This part holds a toy drone's motor and rotor bearings at their exact distance, 12.8 mm, and fixes them in the arm.

Datum: rotor axis, z = 0 on the arm's two screw bosses, x outward. The bosses are at x = -16.5, y = ±6.6, for 1.7 × 5 screws. A slot in the arm, 1.3 mm wide at its floor and 1.5 mm at the top, 3.6 mm deep and open at the top, runs out to x = 13.5.

The motor stands at x = -12.8: 8.5 mm across, 20 mm long, lower face at z = -9. It goes in from above with a 4.64 mm pinion on its shaft. Two bushes, 4 mm outside and 2.5 mm long, have their outer faces at z = -8.8 and z = 6.2. A turning washer and a collar run against those faces. The shell stops the part at z = 6.1. Beyond x = 3.5, stay below z = 0. A 22.4 mm gear turns on the rotor axis below the part; under lift its teeth reach z = -10.4. Below z = 0, the arm's pocket round the motor is 11 mm across.

Two 0.8 mm motor wires rise on the motor's inboard side and need guiding. Lift is 0.56 N, tooth force 1.2 N, and the can may reach 80 °C. 400,000 a year.

One moulding sets both axes, so the gears' distance doesn't depend on the shells. The motor's heat calls for PA6 with 30 % glass, which stays stiff at 80 °C.

Two tubes with walls of about 1 mm are joined by a 1.1 mm plate and a web below it. The bushes press into seats of 3.96 mm, one from each end, against shoulders. They stand 0.2 mm proud, so washer and collar rub on bronze and not on plastic.

The motor's bore clears the can. Three straight ribs, 8.41 mm across, grip it instead, which needs less force and tolerates moulding spread. The floor is 1 mm thick, with a 5.6 mm hole that lets the pinion through.

Two ears take the screws. A keel 1.3 mm thick drops into the arm's slot and stops the carrier from twisting, below the level that must stay free. Two prongs beside the motor, 1.5 mm apart, hold the wires upright.

The part in CadQuery (millimetres):

```python
"""Drive carrier."""

import math
import cadquery as cq

SEAM = 87
WALL = 0.9
DRAFT = 0.6  # on bosses, ribs and cores
CLEAR = 2.0
GRIP = 1.1  # plastic under a head
WIRE_SLOT = 1.5
CENTRES = 12.8
MOTOR_D = 8.5
MOTOR_Z = 78
PINION_OD = 4.64
GEAR_Z = 73.8
GEAR_HUB_L = 3.8
BUSH_D, BUSH_L, WASHER_T = 4, 2.5, 0.3
FLOAT = 0.3  # the rotor's end float
LOWER_BUSH_Z, COLLAR_Z = GEAR_Z + GEAR_HUB_L + WASHER_T + FLOAT, 93.2
BUSH_TIGHT = 0.04
CRUSH = 0.09
CARRIER_SCREW = (-16.5, 6.6)
KEEL = (13.4, 1.3, 3.6)


def lean(length, degrees=DRAFT):
    return abs(length) * math.tan(math.radians(degrees))


def stud(d, z0, z1, x=0, y=0, draft=DRAFT):
    """A round that is d across at z0 and narrows toward z1; a negative draft widens it."""
    height, foot, along = abs(z1 - z0), cq.Vector(x, y, z0), cq.Vector(0, 0, math.copysign(1, z1 - z0))
    if draft:
        return cq.Solid.makeCone(d / 2, d / 2 - lean(height, draft), height, foot, along)
    return cq.Solid.makeCylinder(d / 2, height, foot, along)


def slab(x0, x1, y0, y1, z0, z1, draft=DRAFT):
    """A block of that plan at z0, which narrows toward z1; a negative draft widens it."""
    length, width, inset = abs(x1 - x0), abs(y1 - y0), lean(z1 - z0, draft)
    return (
        cq.Workplane("XY", origin=((x0 + x1) / 2, (y0 + y1) / 2, z0))
        .rect(length, width)
        .workplane(offset=z1 - z0)
        .rect(length - 2 * inset, width - 2 * inset)
        .loft(ruled=True)
    )


def outline(points, x=0):
    return cq.Workplane("XZ", origin=(x, 0, 0)).polyline(points).close()


def carrier_holes():
    """The seats that open upward and those that open downward, about the rotor's axis; heights count from SEAM, the top of the arm's screw bosses."""
    top, bottom, face = COLLAR_Z - SEAM, LOWER_BUSH_Z - SEAM, MOTOR_Z - SEAM
    seat, can = (BUSH_D - BUSH_TIGHT) / 2, MOTOR_D / 2 + 0.04

    upward = outline(
        [(0, face), (can, face), (can + lean(3.1 - face), 3.1), (can + 0.4, 3.5), (0, 3.5)], -CENTRES
    ).revolve(360, (0, 0, 0), (0, 1, 0))
    # the bore is clear of the can; three straight ribs grip it over their length
    grip = (MOTOR_D - CRUSH) / 2
    rib = outline(
        [(grip, face), (can + 1, face), (can + 1, 3), (can + 0.2, 3), (grip, 2)], -CENTRES
    ).extrude(0.3, both=True)
    for angle in (0, 120, 240):
        upward = upward.cut(rib.rotate((-CENTRES, 0, 0), (-CENTRES, 0, 1), angle))
    upward = upward.union(
        outline(
            [(0, top - BUSH_L), (seat, top - BUSH_L), (seat, top - 0.5), (seat + 0.3, top), (0, top)]
        ).revolve(360, (0, 0, 0), (0, 1, 0))
    )
    for y in (1, -1):
        upward = upward.union(stud(CLEAR, 0, GRIP, CARRIER_SCREW[0], y * CARRIER_SCREW[1], 0))

    downward = (
        outline(
            [(0, bottom), (seat + 0.3, bottom), (seat, bottom + 0.5), (seat, bottom + BUSH_L), (0, bottom + BUSH_L)]
        )
        .revolve(360, (0, 0, 0), (0, 1, 0))
        .union(stud(3.2, bottom + BUSH_L, top - BUSH_L, draft=1))
        .union(stud(PINION_OD + 1, face - 1, face, -CENTRES))
    )
    return upward, downward


def carrier_body():
    top, bottom, floor = COLLAR_Z - SEAM - 0.2, LOWER_BUSH_Z - SEAM + 0.2, MOTOR_Z - SEAM - 1
    body = cq.Workplane("XY").center(-CENTRES / 2, 0).slot2D(CENTRES + 3.8, 3.8).extrude(GRIP)
    for y in (CARRIER_SCREW[1], -CARRIER_SCREW[1]):
        dx, dy = -1.2, y * (1 - 0.68)
        body = body.union(
            cq.Workplane("XY")
            .center(CARRIER_SCREW[0] + 1.2, y * 0.68)
            .slot2D(2 * math.hypot(dx, dy) + 3.9, 3.9, math.degrees(math.atan2(dy, dx)))
            .extrude(GRIP)
        )
    for d, x, ends in ((BUSH_D + 2.2, 0, (top, bottom)), (MOTOR_D + 2.2, -CENTRES, (3.5, floor))):
        for z in ends:
            body = body.union(stud(d, 0, z, x))
    body = body.union(slab(-CENTRES, 0, -0.6, 0.6, 0, bottom + 1))
    # it stands in the arm's slot, below the level that must stay free
    body = body.union(slab(0, KEEL[0], -KEEL[1] / 2, KEEL[1] / 2, 0, -KEEL[2], 1.5))
    for side in (1, -1):  # a fork holds the wires upright beside the can while the shell comes down over it
        body = body.union(
            slab(
                -CENTRES - MOTOR_D / 2 - 2.7,
                -CENTRES - MOTOR_D / 2 - 0.5,
                side * WIRE_SLOT / 2,
                side * (WIRE_SLOT / 2 + WALL),
                0,
                8,
            )
        )
    return body


upward, downward = carrier_holes()
result = carrier_body().cut(upward).cut(downward)
```
